A magnet rotor for 6,000 rpm must be balanced at both ends by taking material away, and nobody may drill the magnets. Each end therefore gets a ring for that purpose, 3,000 a year in all.

The ring sits on a steel shaft seat of 13.03 mm, hard against the end of the core. The magnets there reach 24.4 mm across. A glass band is wound over the magnets and runs 2 mm onto the ring, so it must find no step there. The stator round it has a 26 mm bore. At the front the shaft has a collar 16 mm across, 4 mm from the core, and the ring fills the space between them; the rear end takes the same ring.

The ring must not short the magnets' field or loosen at 120 °C. The balancer drills into it and needs as much effect from a small hole as possible.

The ring has to be non-magnetic and heavy. Brass is both: a hole 3 mm across and 3 mm deep removes 21 mm³ × 8.5 = 0.18 g, three times what aluminium would give. It also turns and drills cleanly, so the rings are turned from bar, reamed and parted off.

The outside is 24.4 mm, level with the magnets, and the band runs over without a step. Of the 4 mm width the band covers 2 mm. The end face stays free for drilling, at the front only outside the collar: (24.4 − 16) / 2 less the 0.3 mm chamfer leaves 3.9 mm, enough for the 3 mm hole.

The bore is 13 mm, which makes the fit 0.03 mm tight. Warmed by 200 K, the bore opens by 13 × 20e-6 × 200 = 0.05 mm, and the ring slides on without scoring the seat. All edges have a 0.3 mm chamfer.

CAD program (FreeCAD, mm):

```python
"""Balance ring."""

import FreeCAD as App
import Part
from FreeCAD import Vector

SEAT_D = 13
CORE_D = 20.4
MAGNET_T = 2
RING_D, RING_T, RING_EDGE = CORE_D + 2 * MAGNET_T, 4, 0.3  # balance rings


def tube(outside, bore, length):
    return Part.makeCylinder(outside / 2, length).cut(Part.makeCylinder(bore / 2, length))


ring = tube(RING_D, SEAT_D, RING_T)
circles = [e for e in ring.Edges if isinstance(e.Curve, Part.Circle)]
ring = ring.makeChamfer(RING_EDGE, circles)

result = ring
Part.show(result)
```
